This is the top deck of a six-rotor spraying drone; 200 are needed a year. Positions are from the machine's centre, nose toward -y. A tank of 180 x 320 mm passes through the middle. Six arms, 60 degrees apart from +x, are each held between this deck and a lower one by clamps at radii 210 and 268, with M3 screws 14.5 mm either side of the arm; each rotor lifts up to 110 N at radius 860.

M3 screws also join it to pillars at (±88, -295), (±205, ±138), (±123, ±45) and (±92, 251), canopy lugs at (±28, -297) and (±28, 246), and an antenna stand at (-160, 53) and (-160, 97). The tank, with 16 L in it, hangs on two brackets that stand on this deck and share the screws at (±123, ±45); their feet cover x = 108 to 131 on each side, and y = -53 to 53. Two 20 mm cable grommets sit at (±62, -264). A circuit board below, 72 x 100 mm at (0, -240), must be covered from spray. Electronics are taped at (0, -261), (±172, -85) and (172, 75). Keep it light.

The outer clamp pushes up hardest: 110 x (860 - 210) / 58 = 1.2 kN. The clamps tie this plate to the one below, so the two work as a pair of skins and each can be thin. I use 2.5 mm phenolic laminate, which is about half as dense as aluminium and stands spray.

The outline is a hexagon stretched toward the nose, 554 by 561 mm, just far enough to take the outer clamps and the end screws. The central opening is 190 x 330 mm and leaves the tank 5 mm all round. Windows between the clamps and between the arms take out weight. They stop short of the taped electronics, and there is none over the circuit board.

At 200 a year the plate is drilled and routed from sheet, with no tool of its own. Window corners have an 8 mm radius, so a 6 mm cutter runs round them easily. All 42 screw holes are 3.4 mm, for one drill.

The model, in CadQuery:

```python
"""Upper plate."""

import math
import cadquery as cq

SIDES = (1, -1)
CLEAR = {3: 3.4, 4: 4.5, 5: 5.5}  # clearance holes
ARM_ANGLES = (0, 60, 120, 180, 240, 300)
PLATE_T = 2.5
PLATE_HALF = [(98, -305), (112, -256), (167, -223), (277, -33), (277, 33), (167, 223), (110, 256)]
PLATE_OPENING = (190, 330, 60)  # width, length, corner
STUB_WINDOW, WINDOW_CORNER = (239, 38, 36), 8  # radius, length, width
UPPER_WINDOWS = [(0, 212, 124, 44), (163, -3, 56, 76), (146, 135, 66, 44), (146, -140, 66, 34), (217, 72, 30, 60), (217, -72, 30, 60)]  # shut over the board
CLAMP_RS = (210, 268)
CLAMP_SCREW = 14.5
SPACERS = [(s * x, y) for x, y in ((88, -295), (205, -138), (205, 138)) for s in SIDES]
BRACKET_X = 123
BRACKET_Y = 45
BRACKET_SCREWS = [(s * BRACKET_X, t * BRACKET_Y) for s in SIDES for t in SIDES]
POST = 10
POST_X = 92
TAIL_Y = 256
POSTS = [(s * POST_X, TAIL_Y - POST / 2) for s in SIDES]
LUG_X = 28
LUG_YS = (-297, 246)
LUG_SCREWS = [(s * LUG_X, y) for y in LUG_YS for s in SIDES]
GROMMET_D = 20
DECK_HOLES = [(62, -264), (-62, -264)]
UNITS = {"Flight controller": (0, -261, 72, 46), "Power module": (-172, -85, 40, 54), "Radio receiver": (172, -85, 40, 54), "CAN hub": (172, 75, 40, 54), "GNSS puck": (-160, 75, 58, 58)}
STAND_SCREW = 22
STAND_SCREWS = [(UNITS["GNSS puck"][0], UNITS["GNSS puck"][1] + s * STAND_SCREW) for s in SIDES]


def polar(radius, degrees, across=0):
    c, s = math.cos(math.radians(degrees)), math.sin(math.radians(degrees))
    return (radius * c - across * s, radius * s + across * c)


def rounded_block(wide, long, corner):
    return cq.Workplane("XY").rect(wide, long).extrude(PLATE_T).edges("|Z").fillet(corner)


CLAMP_SCREWS = [polar(r, a, s * CLAMP_SCREW) for a in ARM_ANGLES for r in CLAMP_RS for s in SIDES]
PILLARS = SPACERS + BRACKET_SCREWS + POSTS
UPPER_HOLES = [(CLEAR[3], PILLARS + LUG_SCREWS + CLAMP_SCREWS + STAND_SCREWS), (GROMMET_D, DECK_HOLES)]

plate = (
    cq.Workplane("XY")
    .polyline(PLATE_HALF + [(-x, y) for x, y in PLATE_HALF[::-1]])
    .close()
    .extrude(PLATE_T)
    .edges("|Z")
    .fillet(6)
    .cut(rounded_block(*PLATE_OPENING))
)

stub_window = rounded_block(*STUB_WINDOW[1:], WINDOW_CORNER).translate((STUB_WINDOW[0], 0, 0))
for angle in ARM_ANGLES:
    plate = plate.cut(stub_window.rotate((0, 0, 0), (0, 0, 1), angle))

for x, y, wide, long in UPPER_WINDOWS:
    window = rounded_block(wide, long, WINDOW_CORNER)
    for across in {x, -x}:
        plate = plate.cut(window.translate((across, y, 0)))

for d, places in UPPER_HOLES:
    plate = plate.cut(cq.Workplane("XY").pushPoints(places).circle(d / 2).extrude(PLATE_T))

result = plate
```
